We need the mounting plate inside a wall-hung switch box. It carries three switch poles, the operating mechanism and a ground bar, and it is welded to the box's back, which must not be pierced.

Datum: the box's outer left, bottom and back faces. The box is 425 wide and 690 high, in 1.5 mm stainless 304. The mounting face lies 12 mm from the datum. M5 screws enter from the front and reach up to 9 mm behind that face:
- poles: x 141.5, 216.5 and 291.5 at y 551; x 139.5, 214.5 and 289.5 at y 467
- mechanism: (367, 548)
- ground bar: (60, 140) and (60, 200)

Tightening a cable puts 31 N m on one pole, about an axis square to the plate. Its two screws are 84 mm apart, so each takes about 370 N sideways. Expect condensation. 3,000 a year.

The plate has to stand off a back that can't be drilled, with room behind it for screw ends. I fold it from 1.5 mm stainless 304, which spot welds to the back and needs no paint.

Top and bottom step down to feet about 20 mm long for the welds. The long edges turn down onto the back and support the face between the feet. They stop 12 mm short of the steps, so the bends don't meet. Behind the sheet 9 mm are free; the longest screw uses 7.5.

A 1.5 mm sheet holds fewer than two M5 threads, so the nine fixing holes are 6 mm, for weld nuts behind.

All holes, the corner notches and the small raised pips are made on the turret punch in one setting, then the brake folds the sheet. The plate also has spare holes, a window and a lanced tongue.

The part in CadQuery (millimetres):

```python
"""Pan."""

from math import cos, radians, sin, tan
import cadquery as cq

T = 1.5  # stainless sheet, bent with one thickness as the inside radius
W = 425
PAN_W, PAN_Z, PAN_FACE, PAN_ENDS, PAN_STEP, PAN_NOTCH = 351, 12, (116, 581), (88, 606), 5, 12
PIP_D, PIP_H = 4, 1.2
SPARE_LARGE = [(305, 194), (305, 220)]
TONGUE_AT, TONGUE_WINDOW, TONGUE_W, TONGUE_L = (201, 265), (18, 21), 8, 10
GROUND_AT = (60, 170)
GROUND_PITCH = 15
AXIS_Y = 440
POLE_X = 180
POLE_PITCH = 75
POLES = 3
EAR_AT = (-38.5, 111)
FOOT_AT = (-40.5, 27)
FRAME_SCREW = (367, 548)  # for the mechanism; set to the left, so that a screwdriver passes one of its levers


def polar(r, angle):
    return r * cos(radians(angle)), r * sin(radians(angle))


POLE_XS = [POLE_X + k * POLE_PITCH for k in range(POLES)]
SPARE = [(x + EAR_AT[0], y) for x in POLE_XS for y in (248, 311, 345)] + [(x + 12, y) for x in POLE_XS for y in (146, 210, 245)]
SPARE += [(117, 146), (117, 245), (111, 257)]
PIPS = [(x - 23, y) for x in POLE_XS for y in (239, 302, 336, 542)] + [(x - 3, y) for x in POLE_XS for y in (157, 221, 255)] + [(102, 255)]
BASE_SCREWS = [(x + dx, AXIS_Y + dy) for dx, dy in (EAR_AT, FOOT_AT) for x in POLE_XS]
GROUND_SCREWS = [(GROUND_AT[0], GROUND_AT[1] + 2 * s * GROUND_PITCH) for s in (-1, 1)]
PAN_NUTS = [*BASE_SCREWS, FRAME_SCREW, *GROUND_SCREWS]
PAN_HOLES = {5: SPARE, 6: PAN_NUTS, 7: SPARE_LARGE}  # by diameter; the spare ones are for fuse bases


def fold(plane, points, t, length):
    """A strip t thick, bent along the centre line through points, extruded by length from the workplane."""
    points = [cq.Vector(*p) for p in points]
    strip = None
    for way in (points, points[::-1]):  # up one face of the sheet and back down the other
        runs = [(b - a).normalized() for a, b in zip(way, way[1:])]
        sides = [cq.Vector(-d.y, d.x) * (t / 2) for d in runs]
        if strip is None:
            start = way[0] + sides[0]
            strip = plane.moveTo(start.x, start.y)
        for k, corner in enumerate(way[1:-1]):
            setback = 1.5 * t * tan(runs[k].getAngle(runs[k + 1]) / 2)
            a = corner - runs[k] * setback + sides[k]
            b = corner + runs[k + 1] * setback + sides[k + 1]
            strip = strip.lineTo(a.x, a.y).tangentArcPoint((b.x, b.y), relative=False)
        for end in (way[-1] + sides[-1], way[-1] - sides[-1]):
            strip = strip.lineTo(end.x, end.y)
    return strip.close().extrude(length)


(y0, y1), low, high = PAN_FACE, 1.5 * T, PAN_Z - T / 2
x0, x1 = (W - PAN_W) / 2, (W + PAN_W) / 2
x, y = TONGUE_AT

pan = fold(
    cq.Workplane("YZ", origin=(x0, 0, 0)),
    [(PAN_ENDS[0], low), (y0 - PAN_STEP, low), (y0, high), (y1, high), (y1 + PAN_STEP, low), (PAN_ENDS[1], low)],
    T,
    PAN_W,
)

# edges turned down onto the back
flange = fold(
    cq.Workplane("XZ", origin=(0, y1 - PAN_NOTCH, 0)),
    [(x1 - 1, high), (x1 + 1.5 * T, high), (x1 + 1.5 * T, T)],
    T,
    y1 - y0 - 2 * PAN_NOTCH,
)
pan = pan.union(flange).union(flange.mirror("YZ", (W / 2, 0, 0)))

for d, places in PAN_HOLES.items():
    pan = pan.cut(cq.Workplane("XY").pushPoints(places).circle(d / 2).extrude(PAN_Z))

cone = cq.Solid.makeCone(PIP_D / 2 + T, PIP_D / 2, T)
pips = cq.Workplane("XY").pushPoints(PIPS).eachpoint(lambda loc: cone.moved(loc), True)
pan = pan.union(pips.translate((0, 0, PAN_Z + PIP_H - T)))
pan = pan.cut(pips.translate((0, 0, PAN_Z + PIP_H - 2 * T)).combine())

pan = pan.cut(cq.Workplane("XY", origin=(x, y, 0)).box(*TONGUE_WINDOW, PAN_Z, centered=(True, False, False)))
rise = polar(TONGUE_L, 30)
pan = pan.union(
    fold(
        cq.Workplane("YZ", origin=(x - TONGUE_W / 2, 0, 0)),
        [(y - 1, high), (y + 2, high), (y + 2 + rise[0], high + rise[1])],
        T,
        TONGUE_W,
    )
)

result = pan
```
